- Leads a straight 0.6 needle with a thin line across a satellite model, along x and along y.
- Datum: centre of an opening in the bottom plate, plate top z = 0.
- Both ways lie at z = 5. They start and end at 2 mm holes in beams, whose inner faces are 41.5 from the centre.
- The opening is 36 square with corner radius 4. A heater board rises through it, notched 8.4 wide beyond 11.3 from the centre on each axis; only there may the guide reach in. The board is out while the needle passes. Once in, its two heaters, which end 10.2 from the centre on -x and +y, lift the lines by 2.3 and can reach 250 °C for some seconds.
- M2.5 screws come from below at (-24, -12) and (24, 12).
- Keep clear: nuts 6.3 across at (12, -24) and (-8, 24); a circuit board above z = 10, near its edges above 8; a small board at x < -21, y > 8; switches at (31, -9) and (31, -21), 8.6 x 4.4.
- Load: the needle's push, and the pull of each line, 0.55 N, where a heater bends it. 20 a year.

Four tubes with a funnel at each end, in line in pairs across an open middle, would take many milling set-ups. Printed in PA12 powder they come out as one part and stay aligned.

A collar 2 mm thick and 3.5 mm high runs round the opening with 0.2 mm to spare, and passes the nuts. Each tube stands on a 2.4 mm web and runs from 12 to 41 mm from the centre, which leaves 0.5 mm to the beam. The bore is 2 mm.

The hard part is the 24 mm gap in the middle. There each tube widens to a 7 mm bell with a 5 mm mouth, which catches a needle that strays by 2.2 mm, or 5°. The bells fit the heater board's notches. They end 1.8 mm from the heaters: from 250 °C, air and radiation bring at most 8 kW/m² across, which in 20 s warms the nylon's face by some 60 K, to about 85 °C. It melts near 180 °C. At the beams a 3.2 mm funnel is enough.

Two ears, 8 mm across and 5.5 mm high, have 3.5 mm holes for threaded brass inserts, because nylon threads would wear.

The part in CadQuery (millimetres):

```python
"""Line guide. Leads each release line in one straight way from beam to beam"""

import math
import cadquery as cq

FOOT = 7
GUIDE_INSERT_D = 3.5
LINE_Z = 12
LINE_BORE = 2
PLAY = 0.2
HATCH = 36
HATCH_R = 4
GUIDE_IN, GUIDE_OUT, GUIDE_D, GUIDE_WEB, GUIDE_FUNNEL = 12, 41, 4.8, 2.4, 3.2
BELL_D, BELL_L, BELL_FUNNEL, FUNNEL_L = 7, 4, 5, 2.5
COLLAR_T, COLLAR_H, EAR_D, EAR_H = 2, 3.5, 8, 5.5
GUIDE_HOLES = [(side * 24, side * 12) for side in (-1, 1)]


def guide_tube():
    """Along x on its web, with a funnel at each end; the bell catches the needle that comes across the hatch."""
    z, inner, neck = LINE_Z - FOOT, HATCH / 2 + PLAY, GUIDE_IN + BELL_L
    web = cq.Workplane("XY", origin=(inner, 0, 0)).box(GUIDE_OUT - inner, GUIDE_WEB, z, centered=(False, True, False))
    body = (
        cq.Workplane("XY", origin=(0, 0, z))
        .polyline([(GUIDE_IN, 0), (GUIDE_OUT, 0), (GUIDE_OUT, GUIDE_D / 2), (inner, GUIDE_D / 2), (neck, BELL_D / 2), (GUIDE_IN, BELL_D / 2)])
        .close()
        .revolve(360, (0, 0, 0), (1, 0, 0))
    )
    bore = (
        cq.Workplane("XY", origin=(0, 0, z))
        .polyline([(GUIDE_IN, 0), (GUIDE_OUT, 0), (GUIDE_OUT, GUIDE_FUNNEL / 2), (GUIDE_OUT - FUNNEL_L, LINE_BORE / 2),
                   (GUIDE_IN + FUNNEL_L, LINE_BORE / 2), (GUIDE_IN, BELL_FUNNEL / 2)])
        .close()
        .revolve(360, (0, 0, 0), (1, 0, 0))
    )
    return web.union(body).cut(bore)


tube, inside = guide_tube(), HATCH + 2 * PLAY
outside = inside + 2 * COLLAR_T

ears = (
    cq.Workplane("XY")
    .pushPoints([(math.copysign(HATCH / 2, x), y) for x, y in GUIDE_HOLES])
    .rect(2 * abs(GUIDE_HOLES[0][0]) - HATCH, EAR_D - COLLAR_T)
    .extrude(COLLAR_H)
)
opening = cq.Workplane("XY").rect(inside, inside).extrude(COLLAR_H).edges("|Z").fillet(HATCH_R)

guide = (
    cq.Workplane("XY")
    .rect(outside, outside)
    .extrude(COLLAR_H)
    .edges("|Z")
    .fillet(HATCH_R + COLLAR_T)
    .union(ears)
    .cut(opening)
    .union(cq.Workplane("XY").pushPoints(GUIDE_HOLES).circle(EAR_D / 2).extrude(EAR_H))
    .cut(cq.Workplane("XY").pushPoints(GUIDE_HOLES).circle(GUIDE_INSERT_D / 2).extrude(EAR_H))
)
for i in range(4):
    guide = guide.union(tube.rotate((0, 0, 0), (0, 0, 1), i * 90))

result = guide
```
